- Encloses the live power connections of a drone: 68.4 V, 290 A steady, 760 A for seconds. The space round them is filled with resin.
- Datum: centre of the connector block, on the top face of the beam that carries it; x along the beam, z up.
- Connector block: 104 × 22, top at z = 29.6, with pole wells within 62 × 15. M5 screws at x = ±42 pass down through it into the beam.
- Live metal lies on both sides of the block, out to y = ±16.8.
- Eight sockets face outward, four at each end: mouths at x = ±83.6, y = ±6, z = 9.1 and 22.1. Plugs have a 9 mm nose and a shoulder that stops 2.5 from the mouth.
- Two fuse holders sit on top; their legs pass at x = ±48 to 53, y = ±14 to 14.9.
- The battery's underside stops at z = 34.4, with a gasket between.
- A metal bulkhead stands in front at y = -19.9. Behind, the battery's front face slides past at y = 20.5.
- Rain and spray. 500 a year.

The cover must insulate, resist flame and hold resin until it sets. Flame-rated polycarbonate does all three, and an open box with 0.5° draft moulds simply. Turned upside down, it is its own potting mould, once its openings are shut: dummy plugs with soft shoulders close the eight plug holes, and sealant goes round the connector block's top and into the fuse slots, where it also keeps rain off the live legs.

Its weak spot is the spray: solvents in crop chemicals can crack polycarbonate where it is stressed, at the screws and the drilled holes. So the material must change to a flame-rated PC/PBT blend, which does the same three jobs and stands them better. Before the mould is cut, drilled samples of the blend must outlast the crop chemicals under load.

It is 172 × 38.6 mm with 2 mm walls. The end walls fit between the sockets' mouths and the plugs' shoulders, where only 2.5 mm is free. The side walls stand just outside the live metal, 0.6 mm from the bulkhead and 1.2 mm from the battery. The lid lies on the connector block and ends at z = 31.6, which leaves 2.8 mm for a squeezed gasket under the battery.

The lid has a 63 × 16 mm opening for the poles, two 5.5 mm screw holes and four slots for the fuse legs, all along the draw. The M5 screws clamp cover and block to the beam together.

The eight 9.5 mm plug holes lie across the draw. They are drilled after moulding, four through each end wall, because slides would not pay at 500 a year.

The part in CadQuery (millimetres):

```python
"""Bus cover. Heights are 570.4 more than in the brief: the beam's top face lies at z = BEAM_TOP."""

import cadquery as cq

MID_Z = 545
BEAM_H = 50.8
BEAM_TOP = MID_Z + BEAM_H / 2
PLUG_BLOCK = (104, 22)
PLUG_SCREW = 42
PLUG_TOP = 600
BUS_T = 3.04
BUS_Z = 586
BUS_LUG_Z = 6.5
BUS_COVER = (172, 38.6)
BUS_COVER_WALL = 2
ARM_PLUG_NOSE = 9
FUSE_X = 48
CLEAR = {3: 3.4, 4: 4.5, 5: 5.5, 6: 6.6, 8: 9, 10: 10.5, 16: 16.5}

ALONG_X = "YZ"  # sketch in y, z; heights are x
COVER_LID = PLUG_TOP + BUS_COVER_WALL
BUS_SOCKET_OFF = 5
PLUG_AXES = [(way * (PLUG_BLOCK[1] / 2 - BUS_SOCKET_OFF), BUS_Z + up * BUS_LUG_Z) for way in (-1, 1) for up in (-1, 1)]


def bus_cover_body(inset):
    outline = (
        cq.Sketch()
        .rect(BUS_COVER[0] - 2 * inset, BUS_COVER[1] - 2 * inset)
        .vertices()
        .fillet(4 - inset)
    )
    return (
        cq.Workplane("XY", origin=(0, 0, BEAM_TOP))
        .placeSketch(outline)
        .extrude(COVER_LID - inset - BEAM_TOP, taper=0.5)
    )


def fuse_legs(height, grow=0):
    """The fuse holders' legs, which lie on the outer faces of the live copper plates beside the connector block."""
    face = PLUG_BLOCK[1] / 2 + BUS_T
    return (
        cq.Workplane("XY", origin=(0, 0, PLUG_TOP - 1))
        .rarray(2 * (FUSE_X + 2.5), 2 * (face + 0.4), 2, 2)
        .rect(5 + 2 * grow, 0.8 + 2 * grow)
        .extrude(height)
    )


def bus_cover_openings():
    """For the battery's poles, two screws and the legs of the fuse holders."""
    height = COVER_LID + 1 - (PLUG_TOP - 1)
    poles = (
        cq.Workplane("XY", origin=(0, 0, PLUG_TOP - 1))
        .rect(63, 16)
        .extrude(height)
        .edges("|Z")
        .fillet(4)
    )
    screws = (
        cq.Workplane("XY", origin=(0, 0, PLUG_TOP - 1))
        .pushPoints([(-PLUG_SCREW, 0), (PLUG_SCREW, 0)])
        .circle(CLEAR[5] / 2)
        .extrude(height)
    )
    return poles.union(screws).union(fuse_legs(height, 0.4))


drilled = True

cover = bus_cover_body(0).cut(bus_cover_body(BUS_COVER_WALL)).cut(bus_cover_openings())
if drilled:
    cover = cover.cut(
        cq.Workplane(ALONG_X)
        .pushPoints(PLUG_AXES)
        .circle((ARM_PLUG_NOSE + 0.5) / 2)
        .extrude(BUS_COVER[0], both=True)
    )

result = cover
```
